Thermal insulation to lie under a 350 °C plate, in a steel tray 167 mm square inside. The space is 16 mm high, from the tray's floor to a thin cover sheet that is held down separately, so the insulation carries no load. 1,000 trays a year.

Things that pass through it, measured from the tray's centre:
- four pillars, 13 mm in diameter, at (±63, ±63), which move outwards by 0.7 mm as the plate heats;
- three ceramic tubes, 14 mm, at (−42, 60), (0, 60) and (42, 60);
- two more such tubes, at (25, −8) and (−15, 12), which end 2 mm above the tray's floor;
- a cut-out switch at (25, −8), 15 mm across, whose two M3 screw heads, 12 mm either side of it in y, come down to the cover sheet;
- a thermocouple at (−15, 12) and an earth lug at (−15, 37), each about 9 mm across, with their leads between them.

The pillars have 19 mm heads above the cover sheet, so the stack is built upside down: cover sheet and insulation are dropped over the pillars' free ends by hand, and the tray goes on over them.

Ceramic fibre board stands 350 °C and needs no strength here. It is sold 8 mm thick, so two identical layers fill the 16 mm and no face has to be machined. I rout the outline and openings dry, as through cuts only. The dust harms the lungs, and that of refractory ceramic fibre can cause cancer, so the router runs under extraction with a HEPA filter, and whoever cuts or lays the boards wears an FFP3 mask and gloves.

Each board is 165 mm square, 1 mm short of the tray's walls, so the tray goes on over it without crumbling its edges. The pillar holes are 15 mm, which leaves 1 mm all round for their 0.7 mm of travel. The tube holes are 15 mm too.

The switch gets a slot of 44 x 20 mm. Thermocouple and earth lug share one of 41 x 16 mm, because their leads run together; its width clears the 14 mm tube under the thermocouple by 1 mm on each side. The narrowest web left is 6 mm, between a corner pillar and the outer tube next to it.

CAD program (CadQuery, mm):

```python
"""Insulation."""

import math
import cadquery as cq

BOARD, BOARD_T = 165, 8  # two layers of insulation, as supplied
PILLAR_HOLE, LEAD_SLOT, CUTOUT_SLOT = 15, 16, 20  # openings in the insulation
PILLARS = [(x, y) for x in (-63, 63) for y in (-63, 63)]
HEATER_XS = (-42, 0, 42)
HEATER_L = 100
POCKET_W = 20
LEAD_Y = (HEATER_L + POCKET_W) / 2
POCKETS = [(x, LEAD_Y) for x in HEATER_XS]
PROBE_XY = (-15, 12)
PLATE_EARTH = (-15, 37)
CUTOUT_XY, CUTOUT_PITCH = (25, -8), 24
BUSH_HOLE = 15


def openings(sketch):
    """What passes through the insulation and its mica cover."""
    for places, d in ((PILLARS, PILLAR_HOLE), (POCKETS, BUSH_HOLE)):
        sketch = sketch.pushPoints(places).circle(d / 2)
    sketch = sketch.pushPoints([CUTOUT_XY]).slot2D(CUTOUT_PITCH + CUTOUT_SLOT, CUTOUT_SLOT, 90)
    middle = ((PROBE_XY[0] + PLATE_EARTH[0]) / 2, (PROBE_XY[1] + PLATE_EARTH[1]) / 2)
    return sketch.pushPoints([middle]).slot2D(  # thermocouple and earth lead
        math.dist(PROBE_XY, PLATE_EARTH) + LEAD_SLOT, LEAD_SLOT, 90
    )


board = openings(cq.Workplane("XY").rect(BOARD, BOARD)).extrude(BOARD_T)

result = board
```
